Between the piston and the two fingers of a small air gripper, this rod carries 220 N outward and 185 N inward over a stroke of 4.15 mm, 1,000 pieces a year. Take the 4 mm drive pin, which it holds crosswise, as datum. The fingers' arms ride on that pin above and below, 3.3 mm apart, and reach up to 7.5 mm behind it. They slide in from the sides at assembly. In mid-position an 8 mm aluminium guide runs from 8.2 to 14.55 mm, and a U-cup with a 7.6 mm lip follows it; the rod enters both from the front and moves 3.25 mm out and 0.9 mm in from there. The piston bears at 21.6 mm, with a 6.03 mm pilot 1.8 mm deep and a blind M6 thread tapped to 10 mm. Guide and U-cup are packed with lithium grease at assembly; don't count on oil in the air.

The rod slides in a guide and a seal, so I turn it from C45, grind it to 7.9 mm and hard chrome it. The front is milled to a 3 mm tongue, which leaves 0.15 mm to each arm. Chamfers along the tongue's edges lead the arms on from the side.

The tongue ends 8 mm behind the pin. That clears the arms by 0.5 mm, and still keeps at least 5.6 mm of full round in the guide when the rod is drawn in.

The pin's hole is reamed to 3.97 mm for a press fit. Beside it about 10.7 mm² of tongue remains, so 220 N gives 21 MPa. At the other end the shoulder tapers to under 7.5 mm, smaller than the seal's lip, so it opens the lip gently. An 8.5 mm M6 stud follows, with a plain neck that centres the piston.

The model, in CadQuery:

```python
"""Piston rod. Along z, with its origin on the drive pin."""

from math import radians, tan
import cadquery as cq

M6 = (6, 1, 5)
LEAD_IN = 0.3
REAR_Y = 44
RING_EDGE = 1.5
RING_T = 1
ROD_HOLE = 8
SEAL_LEAD_ANGLE = 20
SHUT_TRAVEL = 0.9
PLUG_L = 5.5
PISTON_L = 13.5
RING_Y = REAR_Y - RING_EDGE - RING_T
PLUG_Y = RING_Y - PLUG_L
PISTON_Y = PLUG_Y - SHUT_TRAVEL - PISTON_L
ROD_D = ROD_HOLE - 0.1  # chrome and anodising leave 0.055 of play
ROD_TIP, ROD_TIP_CHAMFER = 7, 1
ROD_TAPER = 0.6  # leads the shoulder through the packing
TONGUE_T = 3
TONGUE_ROOT, TONGUE_FLAT = 8, 6.6  # beside the flat, chamfers lead the fingers' arms on
STUD_L = 8.5
STUD_CHAMFER = 0.7
DRIVE_PIN_HOLE = 3.97


def tongue_outline():
    """The tongue's two flats, and its chamfers, which run out beyond the rod's round."""
    x, y = TONGUE_FLAT / 2, TONGUE_T / 2
    return [(x + y, 0), (x, y), (-x, y), (-x - y, 0), (-x, -y), (x, -y)]


r, end = ROD_D / 2, PISTON_Y + STUD_L
rod = (
    cq.Workplane("XZ")
    .polyline([
        (0, -ROD_TIP),
        (r - ROD_TIP_CHAMFER, -ROD_TIP),
        (r, ROD_TIP_CHAMFER - ROD_TIP),
        (r, PISTON_Y - ROD_TAPER),
        (r - ROD_TAPER * tan(radians(SEAL_LEAD_ANGLE)), PISTON_Y),
        (M6[0] / 2, PISTON_Y),
        (M6[0] / 2, end - STUD_CHAMFER),
        (M6[0] / 2 - STUD_CHAMFER, end),
        (0, end),
    ])
    .close()
    .revolve(360, (0, 0, 0), (0, 1, 0))
)

# Tongue, with its four edges chamfered
around_tongue = (
    cq.Workplane("XY", origin=(0, 0, TONGUE_ROOT))
    .circle(ROD_D)
    .polyline(tongue_outline())
    .close()
    .extrude(-TONGUE_ROOT - ROD_TIP)
)
rod = rod.cut(around_tongue)

# Drive pin's hole, countersunk on one side
result = (
    rod.copyWorkplane(cq.Workplane("XZ", origin=(0, -TONGUE_T / 2, 0)))
    .cskHole(DRIVE_PIN_HOLE, DRIVE_PIN_HOLE + 2 * LEAD_IN, 90)
)
```
